- Job: tie the ends of two lengthwise rails together across the deck of a tracked robot, and carry a rack or a lamp. Sixty a year; the same part serves front and rear.
- Datum: middle of the rail, on the deck.
- The deck is 400 mm wide. M6 screws from above reach the hull frame at 180 mm either side.
- The lengthwise rails, 40 × 40 mm, butt against one long face at 70 mm either side. Each has an M8 thread in its end.
- At the rear, two 40 × 40 mm posts stand on top at 70 mm either side, also with M8 threads in their ends.
- Brackets, a lamp and a rack plate are fixed with M6 at places that change with the customer.
- The top must be level with the lengthwise rails, 40 mm up.
- Load: each lengthwise rail pushes with up to 550 N, level.
- Outdoors, in rain and mud.

Fixings that move with each customer call for grooves, so this is 40 × 40 mm slotted profile in 6063-T6, sawn to 400 mm and anodised black. M6 nuts fit along the top and both long sides, wherever no rail, post or screw is in the way; the underside lies on the deck.

The M8 screws of rails and posts keep their heads inside the grooves. A key must reach them from the far side, so 6.6 mm holes cross the profile both ways at 70 mm from the middle. The posts are tightened from below, before the rail is laid on the deck. Two upright 6.6 mm holes at 180 mm take the screws to the frame. Each needs a 25 × 4 mm washer across the groove, as a 10 mm head alone would catch only 0.9 mm of lip on either side. Each drill runs down an 8.2 mm groove and cuts only the core, so the outer faces stay whole.

Between a rail and the nearest frame screw lie 110 mm: 550 N × 0.11 m = 60 N m. With a section modulus of about 4,070 mm³ that is 15 MPa. The ends need no threads.

CAD program (CadQuery, mm):

```python
"""Cross rail. z runs along the rail and y up; the origin is the middle of the section, 20 above the deck."""

import cadquery as cq

BOTH = (1, -1)  # left and right, or front and rear
CLEAR = {2.5: 2.9, 3: 3.4, 4: 4.5, 5: 5.5, 6: 6.6, 8: 9, 10: 11}  # clearance holes, ISO 273 medium

HULL_W = 400
RAIL = 40
SECTIONS = {30: (2.2, 8.25, 5, 9, 4.2), 40: (2.5, 10.25, 8.5, 13.5, 6.5)}  # the light series: lip, half width behind it, its depth, depth of the floor, corner void
SLOT_W = 8.2
CORE_HOLE = 6.8
VOID_WALL = 1.6
RAIL_Y = 70
RAIL_BOLT_Y = 180


def slotted(size, length):
    """A slotted profile: four grooves for hammer nuts, a core hole for M8, and a void in each corner."""
    lip, half, wide_to, floor, void = SECTIONS[size]
    face, low = size / 2, half - (floor - wide_to)
    side = [(face + 1, SLOT_W / 2), (face - lip, SLOT_W / 2), (face - lip, half), (face - wide_to, half), (face - floor, low)]
    slot = (
        cq.Workplane("XY")
        .polyline(side + [(x, -y) for x, y in side[::-1]])
        .close()
        .extrude(length / 2, both=True)
    )
    profile = cq.Workplane("XY").box(size, size, length).edges("|Z").fillet(1.5)
    for angle in (0, 90, 180, 270):
        profile = profile.cut(slot.rotate((0, 0, 0), (0, 0, 1), angle))
    spacing = 2 * (face - VOID_WALL - void / 2)
    voids = (
        cq.Workplane("XY")
        .rarray(spacing, spacing, 2, 2)
        .box(void, void, length)
        .edges("|Z")
        .fillet(1.2)
    )
    core = cq.Workplane("XY").circle(CORE_HOLE / 2).extrude(length / 2, both=True)
    return profile.cut(voids).cut(core)


def holes(plane, *places):
    """Clearance holes for M6 right through the rail, at these places along it."""
    return (
        cq.Workplane(plane)
        .pushPoints([(0, z) for z in places])
        .circle(CLEAR[6] / 2)
        .extrude(RAIL, both=True)
    )


rail = slotted(RAIL, HULL_W)
rail = rail.cut(holes("XZ", *[s * RAIL_BOLT_Y for s in BOTH]))
for plane in ("YZ", "XZ"):  # for the key that tightens the deck rails and the posts
    rail = rail.cut(holes(plane, *[s * RAIL_Y for s in BOTH]))

result = rail
```
